A delivery robot's base shell has an opening in front, through which cameras and lidar are serviced. This cover closes it. Heights are from the floor, y is forward from the drive axle, and x is from the middle.

- The shell's face runs from y = 270.5 at height 105 to 267 at 213, slopes back to 255 at 245, then runs level to the lidar's axis at y = 192.
- The opening has a ledge 5.5 wide, 1.6 beneath that face. Along the level part the ledge rises 1° to the rear, and is only 0.5 beneath at y = 192. The ledge's outline is 205 wide at the bottom, and its sides open 3° upward and forward.
- Two M4 threads at x ±66, height 169, y = 222 hold the cover.
- It carries 16 mm push-in ultrasonic sensors at x ±78, height 138, and one square to the slope at height 230.
- Two cameras look through a 114 x 56 window centred at height 172.
- The lidar is 50 across. Behind it the shell carries the rear half of a kerb, 56 inside and 61 outside, with its top at height 251 and its ends at y = 191.5. Spills running along the level part must not reach it.
- Volume: 1,500 a year.

Face, slope and level floor become one bent ABS wall, 3 mm thick, injection moulded and opened straight forward. The sides follow the opening's 3° flare with half a millimetre of gap, so the cover seats without rubbing.

The screw threads lie far behind the face. I sink two 10 mm wells down to them, each with a 3 mm floor bored for a pressed-in metal sleeve, so that the screw clamps metal and the plastic can't creep.

The camera opening is 106 x 46, which leaves 4 to 5 mm all round for bonding the window. The lower sensor holes lie along the mould's pull. The third stands square to the slope, so it is drilled afterwards; moulding it would need a slide.

The rear edge is cut out round the lidar with 3 mm to spare. A half-round kerb 2.5 mm thick stands there, and the floor falls 1° forward to drain away from it.

The kerb alone wouldn't keep spills from the lidar: on each side there is a slit of 0.5 mm between its end and the end of the shell's half. The slit runs on along the floor's rear edge, where a spill would creep in under the floor, which lies 0.1 mm above the ledge. So I stick an L of closed-cell foam, 1 mm thick, to the cover's rear edge on each side. Its upright covers the kerb's end, 2.5 wide and 6.4 high, from the floor's underside to the kerb's top. Its foot runs 74 outward from there along the floor's edge, 3 high. The slit squeezes the foam to half its thickness, the upright against the shell's kerb and the foot against the 0.5 step behind the ledge.

The part in CadQuery (millimetres):

```python
"""Nose cover."""

import math
import cadquery as cq

wall = 3
draft, shut_draft = 1, 3  # degrees; the cover's sides lean more, as the mould's halves shut on each other there
well_d, well_wall = 10, 2  # sunk screw seats
limiter_d = 6.5
limiter_press = 0.05
skirt_z, crease_z, slot_z, deck_z = 89, 213, 245, 279
skirt_plan = (226, -272, 271, 126, 131)
skirt_lean = 4
skirt_t = 3.5
shoulder_plan = (210, -231, 243, 108, 110)
kerb_h, kerb_t = 6, 2.5  # round the lidar, against spills
sonar_d, sonar_z, sonar_xs, brow_z = 16, 138, (-78, 78), 230  # the third front sonar looks up from the shoulder
eye_z = 172
eye_hole = (106, 46)
nose_half = 102
nose_z = 105
nose_screw_xs = (-66, 66)
lidar_y = 192
lidar_d = 50
lidar_gap = 3
bridge_t = 2
bridge_w = 52
bracket_y = lidar_y + bridge_w / 2 + 2 * bridge_t
bracket_z = 169
UP = (0, 0, 1)
FORE = (0, 1, 0)


def facing(at, way):
    """A workplane through a point, with its x across the robot."""
    return cq.Workplane(cq.Plane(origin=at, xDir=(1, 0, 0), normal=way))


def peg(at, way, d, length, taper=0):
    """A round pin that has its diameter at a point and grows along a way."""
    pin = facing(at, way).circle(d / 2)
    return pin.extrude(length, taper=-taper) if taper else pin.extrude(length)


def skirt_y(z):
    """Where the front wall of the skirt, which is the base shell, is at a height."""
    return skirt_plan[2] - skirt_lean * (z - skirt_z) / (crease_z - skirt_z)


def behind_wall(x, z):
    return (x, skirt_y(z) - skirt_t - 2, z)


crease = skirt_plan[2] - skirt_lean
shoulder_lean = (crease - shoulder_plan[2]) / (deck_z - crease_z)


def nose_line(over=20):
    """The middle of the nose cover's wall, with "over" to spare at each end: up the shell's face and slope, and back over its level part, where it falls forward to drain."""
    edge = crease - shoulder_lean * (slot_z - crease_z)
    return [
        (skirt_y(nose_z - over), nose_z - over),
        (crease, crease_z),
        (edge, slot_z),
        (lidar_y - over, slot_z + (edge - lidar_y + over) * math.tan(math.radians(draft))),
    ]


def nose_wall(t):
    """Sheet bent along the middle line, with an inside radius of one thickness."""
    points = [cq.Vector(*p) for p in nose_line()]
    ways = [(b - a).normalized() for a, b in zip(points, points[1:])]
    lefts = [cq.Vector(-w.y, w.x) for w in ways]
    mitres = [lefts[0], *((a + b) * (1 / (1 + a.dot(b))) for a, b in zip(lefts, lefts[1:])), lefts[-1]]
    inner = [q + m * (t / 2) for q, m in zip(points, mitres)]
    outer = [q - m * (t / 2) for q, m in zip(points, mitres)]
    sheet = (
        cq.Workplane("YZ", origin=(-1.5 * nose_half, 0, 0))
        .polyline([(q.x, q.y) for q in outer + inner[::-1]])
        .close()
        .extrude(3 * nose_half)
    )
    for corners, r in ((inner, t), (outer, 2 * t)):
        for q in corners[1:-1]:
            sheet = sheet.edges(cq.selectors.NearestToPointSelector((0, q.x, q.y))).fillet(r)
    return sheet


def nose_room():
    """The nose cover's outline. It widens upward and forward: the skirt's mould and its own shut along its sides."""
    slope, front, back = math.tan(math.radians(shut_draft)), skirt_plan[2] + 10, lidar_y

    def outline(z):
        half = nose_half + (z - nose_z) * slope
        rear = half - (front - back) * slope
        return [(half, front), (-half, front), (-rear, back), (rear, back)]

    return (
        cq.Workplane("XY", origin=(0, 0, nose_z))
        .polyline(outline(nose_z))
        .close()
        .workplane(offset=deck_z - nose_z)
        .polyline(outline(deck_z))
        .close()
        .loft(ruled=True, combine=True)
    )


# the front half of the lidar's kerb; foam on its ends and along the floor's rear edge seals it to the shell
fall = math.radians(draft)
kerb = peg(
    (0, lidar_y, slot_z + kerb_h),
    (0, -math.sin(fall), -math.cos(fall)),
    lidar_d + 2 * (lidar_gap + kerb_t),
    kerb_h - 1,
)
cover = nose_wall(wall).union(kerb).intersect(nose_room())

cover = cover.cut(peg((0, lidar_y, slot_z - wall), UP, lidar_d + 2 * lidar_gap, 20))
for x in sonar_xs:
    cover = cover.cut(peg(behind_wall(x, sonar_z), FORE, sonar_d, 4 * wall))

eye = cq.Sketch().rect(*eye_hole).vertices().fillet(6)
cover = cover.cut(facing(behind_wall(0, eye_z), FORE).placeSketch(eye).extrude(4 * wall, taper=-draft))

# sunk screw seats: the cup, and the room in it for head and limiter
well_depth = skirt_y(bracket_z) - bracket_y
for x in nose_screw_xs:
    seat = (x, bracket_y, bracket_z)
    floor = (x, bracket_y + wall, bracket_z)
    cover = (
        cover.union(peg(seat, FORE, well_d + 2 * well_wall, well_depth, draft))
        .cut(peg(floor, FORE, well_d, well_depth, draft))
        .cut(peg(seat, FORE, limiter_d - limiter_press, wall))
    )

# the third front sonar, square to the shoulder
brow = facing((0, crease - shoulder_lean * (brow_z - crease_z), brow_z), (0, 1, shoulder_lean))
cover = cover.cut(brow.workplane(offset=wall / 2).circle(sonar_d / 2).extrude(-2 * wall))

result = cover
```
